Resistance wire in a braking resistor needs a former that holds hot turns apart and insulates them from an earthed rod on its axis.

- Coil: 2.5 mm round wire, 39 right-hand turns at 6 mm pitch, 61 mm mean diameter. It is screwed on from one end.
- Beyond the coil at each end, a 12 mm wide steel band is clamped round the former; the wire's tail needs about 7 mm to reach it.
- End caps: spigots 51.5 mm in diameter and 10 mm long enter the bore, under flanges 58 mm across. They press with 60 N along the axis.
- Room: 305 mm between the end supports, less the caps' 4 mm flanges.
- Wire up to 500 °C, jumping by 120 K every 40 s; 1,000 V to the rod.
- 9,000 a year.

Repeated 120 K jumps call for a ceramic that hardly expands, so the tube is cordierite. It is slip-cast with its groove and used as fired.

The length is 280 mm: 234 mm of coil and 23 mm at each end for tail and band. The outside is 60 mm and the bore 53 mm. That leaves the cap spigots 1.5 mm of play, which covers 1% firing scatter.

A helical groove of 1.3 mm radius seats the wire 0.75 mm deep and leaves 2.75 mm of wall beneath. It keeps 3.5 mm between turns. The groove runs out at both ends, so the coil can be screwed on from either.

Strength is no issue in compression: 60 N on the 480 mm² beneath the groove is 0.1 MPa.

The part in CadQuery (millimetres):

```python
"""Tube. The groove runs out at both ends, so that the winding screws on."""

import cadquery as cq

TUBE_D, TUBE_BORE, TUBE_L = 60, 53, 280
WIRE = 2.5
COIL_R = 30.5
COIL_PITCH = 6
GROOVE = 2.6
GROOVE_TURNS = 48


def spaced(count, pitch):
    return [(i - (count - 1) / 2) * pitch for i in range(count)]


def coil_turn(d):
    """One turn of the wire or of its groove; both have the same root."""
    r = COIL_R + (d - WIRE) / 2
    path = cq.Wire.makeHelix(COIL_PITCH, COIL_PITCH, r)
    return cq.Workplane("XZ").moveTo(r, 0).circle(d / 2).sweep(path, isFrenet=True)


groove = coil_turn(GROOVE).rotate((0, 0, 0), (0, 0, 1), 180).val()
grooves = (
    cq.Workplane("XY")
    .pushPoints([(0, 0, z - COIL_PITCH / 2) for z in spaced(GROOVE_TURNS, COIL_PITCH)])
    .eachpoint(lambda loc: groove.moved(loc))
)
tube = (
    cq.Workplane("XY", origin=(0, 0, -TUBE_L / 2))
    .circle(TUBE_D / 2)
    .circle(TUBE_BORE / 2)
    .extrude(TUBE_L)
    .cut(grooves)
)

result = tube
```
